A switchgear cabinet weighing up to 1200 kg travels on two runners, which the customer unscrews and throws away before anchoring it to the floor. I need the runner: 300 a year, one part for both sides.

The cabinet is 1829 mm deep, and the whole load may be 2200 mm deep as shipped. Selector knobs stand 24 mm out from its front, and should not be the first thing to hit a wall.

Under each side runs a steel rail with a flat foot, from 495 to 562 mm out from the cabinet's middle. The rail's upright web, which brings the weight down, is at the outer edge of that foot. The fixings are 12 mm coach screws from above, through the foot, 510 mm out and 715 mm before and behind the cabinet's centre. They reach 32 mm below the foot and must not touch the ground.

Something used once and thrown away should be cheap and easy to saw, so this is a planed pine 2 × 4, 89 × 38 mm, laid flat. The 38 mm thickness keeps the screws' tips 6 mm off the ground.

At 2000 mm it stands 85 mm beyond the cabinet at each end, well past the knobs, and stays inside the 2200 mm limit.

The two 8.5 mm pilot holes lie 15 mm off the timber's centreline. That puts the runner from 480.5 to 569.5 mm out, under the whole foot. With centred holes it would end at 554.5 mm, and the rail's web would hang over its edge. Turned end for end, the same piece fits the other side.

Crushing is no concern: 600 × 9.81 = 5.9 kN spreads along the length of the rail. The long edges are rounded to 3 mm, as the timber is sold.

The part in CadQuery (millimetres):

```python
"""Skid. The origin is the middle of its underside, 525 mm out from the cabinet's middle; x points outward."""

import cadquery as cq

ANCHOR_X, ANCHOR_Y = 510, (-715, 715)  # about the middle of the depth
SKID_X, SKID_W, SKID_H, SKID_L, SKID_R = 525, 89, 38, 2000, 3

result = (
    cq.Workplane("XY")
    .box(SKID_W, SKID_L, SKID_H, centered=(True, True, False))
    .edges("|Y")
    .fillet(SKID_R)
    .faces(">Z")
    .workplane(origin=(0, 0, SKID_H))
    .pushPoints([(ANCHOR_X - SKID_X, y) for y in ANCHOR_Y])
    .hole(8.5)
)
```
